This sleeve joins a small motor's laminated core to the robot joint that holds it. Heights count down from the housing's shoulder.

- Housing: 52 H8 bore, bonded; shoulder with a 51 mm opening at height 0.
- Core: 50.74 mm outside, from 1.2 to 15.7 mm below the shoulder, bonded in from below. The sleeve must stop it at 1.2 mm.
- Free length: 18 mm from the shoulder.
- Magnetic duty: 1.8 T·mm of flux has to run round behind each slot, where the core has only 0.47 mm of steel.
- Torque 1.8 N m at peak; some 30 W of heat flows outward.
- The seat may not rust before it is bonded, and should need no coating.
- 10,000 a year.

The core's 0.47 mm would have to carry 3.8 T alone, so the sleeve must be magnetic. A 0.6 mm wall brings the mean to 1.7 T. 430 stainless is magnetic and can stay bare, and a thin ring like this turns well from tube.

The bore is 50.8 mm, which leaves 0.03 mm of glue on a side. A lip 0.2 mm deep at the upper end stops the core 1.2 mm down. It also widens the end face: after a 0.2 mm outer chamfer, a flat 0.6 mm wide remains, from 50.4 to 51.6 mm, and its outer half bears on the shoulder.

At 16.5 mm the sleeve runs 0.8 mm past the core. That holds a lead-in 0.2 wide and 0.6 long, which guides the core in and ends before it. Torque is no issue: 1.8 N m at 26 mm radius is 69 N over some 2,600 mm² of bond, 0.03 MPa.

The model, in build123d:

```python
"""Band. Sleeve of magnetic stainless steel: the stator's seat, its way out for heat, and part of the back iron.

z = 0 is the sleeve's lower end, and the housing's shoulder lies at z = 16.5. STACK_Z, STACK_TOP, BAND_Z and BAND_TOP
count up from the potted motor's lower face, 2.5 below the sleeve.
"""

from build123d import *

STATOR_D = 52  # seat, bonded into the joint housing's 52 H8 bore
STATOR_L = 20
STACK_L = 14.5  # held to half a sheet, by measuring each stack and adding or taking off one
STACK_Z = 3.3
STACK_TOP = STACK_Z + STACK_L
BAND_L = 16.5
BAND_WALL = 0.6
BAND_CHAMFER = 0.2
BAND_EDGE = 0.2  # lower outer edge
BAND_LEAD_IN = (0.2, 0.6)  # wide, long
BAND_LIP = 0.2  # stops the stack, and makes the flat for the housing's shoulder 0.6 wide
BAND_BORE = STATOR_D - 2 * BAND_WALL
CAP_H = 1  # resin above the band
BAND_TOP = STATOR_L - CAP_H
BAND_Z = BAND_TOP - BAND_L

outer, inner, lip_z = STATOR_D / 2, BAND_BORE / 2, STACK_TOP - BAND_Z
with BuildPart() as band:
    with BuildSketch(Plane.XZ):
        Polygon((inner + BAND_LEAD_IN[0], 0), (outer, 0), (outer, BAND_L), (inner - BAND_LIP, BAND_L),
                (inner - BAND_LIP, lip_z), (inner, lip_z), (inner, BAND_LEAD_IN[1]), align=None)
    revolve(axis=Axis.Z)
    lower, upper = band.edges().filter_by(GeomType.CIRCLE).group_by(SortBy.RADIUS)[-1].sort_by(Axis.Z)
    chamfer(upper, BAND_CHAMFER)
    chamfer(lower, BAND_EDGE)

result = band.part
```
